- Keeps the inner rings of two ball bearings apart in a camera's pan joint.
- The bearings sit on a fixed post of 25 mm. Their facing sides are 8 mm apart.
- Their outer rings rest against a shoulder in the housing, also 8 mm long, with a bore of 42 mm.
- Each inner ring is 32 mm across at its face; the outer rings begin at 40.
- A nut on the post clamps both inner rings and this part with about 5 kN.
- Nothing slides on it. Sealed and dry. 150 a year.

Only the length really matters. If it were shorter than the housing's shoulder, the nut would squeeze the balls; if longer, the head would rattle. It is therefore 8 mm, the same as the shoulder, with both ends square.

The outside is 31 mm, half a millimetre inside the edge of the inner rings, so it can't touch the turning outer rings or the seals. The bore of 25.2 slides over the post and leaves centring to the bearings.

Between its small chamfers each end has about 203 mm² of contact. The nut's 5 kN makes 25 MPa, so aluminium is enough. It is turned from tube, which leaves little to bore out. Parting off gives neither a square end nor a true length, so that end is then faced, to within 0.02 mm of the length of the housing's shoulder.

CAD program (CadQuery, mm):

```python
"""Pan spacer. z is the height above the ground, so it lies between 1227 and 1235."""

import cadquery as cq

BASE_Z = 1207
BASE_HIGH = 40

BASE_TOP = BASE_Z + BASE_HIGH
PAN_BEARING_Z = (BASE_Z + 8, BASE_TOP - 12)
PAN_BEARING_WIDE = 12


def make_pan_spacer():
    start = PAN_BEARING_Z[0] + PAN_BEARING_WIDE
    return (
        cq.Workplane("XY", origin=(0, 0, start))
        .circle(31 / 2)
        .circle(25.2 / 2)
        .extrude(PAN_BEARING_Z[1] - start)
        .faces("|Z")
        .edges()
        .chamfer(0.3)
    )


result = make_pan_spacer()
```
